Under each rotor of a spraying drone a motor spins a disc that throws the liquid out level. We need the piece between them: it brings liquid to the disc's middle and shields the disc from knocks.

Zero is the centre of the motor housing's flat underside, z up. The housing is 38 mm across and takes two M3 screws from below, 25 mm apart. The shaft, 6 mm thick, comes down the middle. The disc is 75 mm across; its middle lies at z −26, with a 9 mm hub up to z −20, and its rim's ribs reach z −22. Spray leaves just below that and rises 0.6 mm on its way out.

Liquid, up to 4 L/min, arrives in a 6 mm steel tube that slants in at 45° past the housing's edge. The tube must hold without a fastener. Pesticide, fertiliser, daily washing. 800 a year.

Acetal stands the wet, grips a pressed-in tube and moulds well, and 800 a year carries an injection mould. The part is a hood with a 2 mm wall and a well in its middle.

The skirt is 88 mm across, which leaves 4.5 mm round the disc. It ends at z −17, 5 mm above the disc's ribs, so the rising spray still passes more than 4 mm below it. Six ribs on top, which rise 7 mm beside the motor housing and are 1.4 mm thick at the root, stiffen the hood against knocks.

The well is a 16 mm tube round the shaft. It reaches down to z −23, past the top of the disc's hub and 3 mm above its face, so liquid can't miss the middle. A slanted hole into the well would need a moving core, so it is drilled and reamed after moulding, to 5.9 mm for a press fit on the 6 mm tube. The hole's mouth is sharp and would shave on a square-cut tube. A countersink can't ease it all round: the mouth lies aslant, 2.8 mm higher along the hole on its outer side, and the wall is only 2.2 mm thick that way. So the hole stays plain, and the tube's designer is asked for a 0.3 mm chamfer outside on the leading end. That end is then 5.4 mm across, and enters the 5.9 mm hole freely before the tube grips.

The model, in FreeCAD:

```python
"""Nozzle guard. A moulded hood over the disc, with ribs on top and the well in its middle."""

import math
import FreeCAD as App
import Part
from FreeCAD import Vector

HEAD_D = 38
HEAD_SCREW = 12.5
GUARD_D, GUARD_H, GUARD_T = 88, 17, 2  # the spray rises 0.6 mm on its way out, and passes 4 mm under the skirt
GUARD_RIBS, GUARD_RIB_H, GUARD_RIB_T = 6, 7, 1.4
WELL_D, WELL_T, WELL_LOW = 16, 1.5, -23  # leads the liquid down round the shaft onto the disc's middle
INLET_R = 6.6
INLET_Z = -17
INLET_SLANT = 45
INLET_L = 44
INLET_D = 6
Z = Vector(0, 0, 1)
SIDES = (-1, 1)


def figure(points):
    """A polygon; a third number rounds that corner."""
    corners = [Vector(p[0], 0, p[1]) for p in points]
    edges = []
    ends = []
    for i, p in enumerate(points):
        corner = corners[i]
        if len(p) == 2:
            ends.append((corner, corner, None))
            continue
        r = p[2]
        back = (corners[i - 1] - corner).normalize()
        ahead = (corners[(i + 1) % len(corners)] - corner).normalize()
        half = back.getAngle(ahead) / 2
        reach = r / math.tan(half)
        middle = corner + (back + ahead).normalize() * (r / math.sin(half) - r)
        ends.append((corner + back * reach, corner + ahead * reach, middle))
    for i, (start, end, middle) in enumerate(ends):
        if middle is not None:
            edges.append(Part.Arc(start, middle, end).toShape())
        edges.append(Part.LineSegment(end, ends[(i + 1) % len(ends)][0]).toShape())
    return Part.Face(Part.Wire(edges))


def oblong(x0, x1, y0, y1, z):
    return Part.makePolygon([Vector(x, y, z) for x, y in ((x0, y0), (x1, y0), (x1, y1), (x0, y1), (x0, y0))])


def spin(profile):
    """A (radius, z) outline turned about z."""
    return figure(profile).revolve(Vector(0, 0, 0), Z, 360)


GUARD_OUTSIDE = [(HEAD_D / 2 + 1, 0), (GUARD_D / 2 - 6, -7, 5), (GUARD_D / 2 - 0.3, -12, 4), (GUARD_D / 2, -GUARD_H)]
GUARD_INSIDE = [(GUARD_D / 2 - GUARD_T, -GUARD_H), (GUARD_D / 2 - 2.3, -12.9, 2), (GUARD_D / 2 - 7, -8.8, 3), (HEAD_D / 2 + 0.6, -GUARD_T)]
INLET_WAY = Vector(0, math.sin(math.radians(INLET_SLANT)), math.cos(math.radians(INLET_SLANT)))
INLET_START = Vector(0, INLET_R, INLET_Z)
INLET_END = INLET_START + INLET_WAY * INLET_L


def guard_blank():
    wall = WELL_D / 2 + WELL_T
    root, (foot, low, _) = GUARD_OUTSIDE[0][0], GUARD_OUTSIDE[1]
    rib = Part.makeLoft([
        oblong(root - 0.6, foot - 2, -GUARD_RIB_T / 2, GUARD_RIB_T / 2, low),
        oblong(root - 0.3, root + 1, -GUARD_RIB_T / 2 + 0.2, GUARD_RIB_T / 2 - 0.2, GUARD_RIB_H),
    ], True)
    rib = rib.cut(spin([(0, -GUARD_H), (foot, -GUARD_H), (foot, low - GUARD_T / 2), (root, -GUARD_T / 2), (0, -GUARD_T / 2)]))
    ribs = [rib.rotated(Vector(0, 0, 0), Z, i * 360 / GUARD_RIBS) for i in range(GUARD_RIBS)]
    hood = spin([(WELL_D / 2, 0), *GUARD_OUTSIDE, *GUARD_INSIDE, (wall, -GUARD_T), (wall - 0.3, WELL_LOW), (WELL_D / 2 - 0.3, WELL_LOW)])
    guard = hood.multiFuse(ribs).removeSplitter()
    for s in SIDES:
        guard = guard.cut(Part.makeCylinder(3.4 / 2, GUARD_T + 1, Vector(s * HEAD_SCREW, 0, 0), -Z))
    return guard


# the reamed inlet starts in the air outside the hood, so the part gets no lead-in chamfer, and the tube's end must carry it
inlet = Part.makeCylinder((INLET_D - 0.1) / 2, INLET_L + 3, INLET_END, -INLET_WAY)

result = guard_blank().cut(inlet)
Part.show(result)
```
